- Seals the removable front panel of a dust-bag chamber, in which a blower pulls up to 18 kPa for some seconds at a time.
- Datum: chamber's centre line for x, floor for z.
- Chamber opening: x ±135, z 126.3 to 251.7, corner radius 4 mm, in a flat front face.
- The panel's flat inner face stands 1.5 mm in front of that face; four pairs of touching magnets, each 10 mm across and 2 mm thick, set this gap. The panel spans z 124 to 253.4.
- Magnet bosses on the panel begin at x ±140.5. The panel's ribs enter the chamber between z 126.7 and 251.1.
- Magnets alone must close the panel, so the seal has to yield to a light force.
- Opened by hand at each bag change; dry, dusty air.
- 60,000 a year, fixed to the panel.

Only magnets close this panel, so the seal must be soft. Solid rubber squeezed by half a millimetre all round would push the panel off; foam gives way. I take 2 mm sheet in the 1.5 mm gap, a squeeze of a quarter. Not every foam is soft enough: some 2050 mm² of it bears on the chamber's face, and four pairs of neodymium magnets of this size hold with about 10 N each, 40 N in all. A medium sponge rubber, which takes 35 to 60 kPa at this squeeze, would push with 72 to 123 N and open the panel. The foam must therefore be ordered to press with no more than 10 kPa at a quarter's squeeze, which makes about 20 N. Suction then pulls the panel inward, so the joint doesn't open under load.

A single closed frame is cut on a steel-rule die. Four strips would waste less foam, but leave four butt joints to leak.

The outline is ±139 mm wide, 1.5 mm short of the magnet bosses, which gives side strips of 4 mm. Above and below there is less land: the frame runs from z 124.1 to 253.3 outside and 126.6 to 251.1 inside, so those strips are 2.5 and 2.2 mm wide, of which 2.2 and 1.6 mm bear on the chamber's face. They are the weak places for handling, and the frame should be laid on the panel from its liner rather than stretched into place.

CAD program (build123d, mm):

```python
"""Panel gasket, drawn flat: y is the height above the floor, and z runs through the foam from the chamber's face to the panel."""

from build123d import *

BAY_TOP = 124
TANK_DECK = 254
CHAMBER_X = 135


def rect(x0, x1, y0, y1, r=0):
    with BuildSketch() as s:
        with Locations(((x0 + x1) / 2, (y0 + y1) / 2)):
            RectangleRounded(abs(x1 - x0), abs(y1 - y0), r) if r else Rectangle(abs(x1 - x0), abs(y1 - y0))
    return s.sketch


sketch = rect(-CHAMBER_X - 4, CHAMBER_X + 4, BAY_TOP + 0.1, TANK_DECK - 0.7, 5) - rect(-CHAMBER_X, CHAMBER_X, BAY_TOP + 2.6, TANK_DECK - 2.9, 3)
thickness = 2

with BuildPart() as p:
    extrude(sketch, thickness, dir=(0, 0, 1))

result = p.part
```
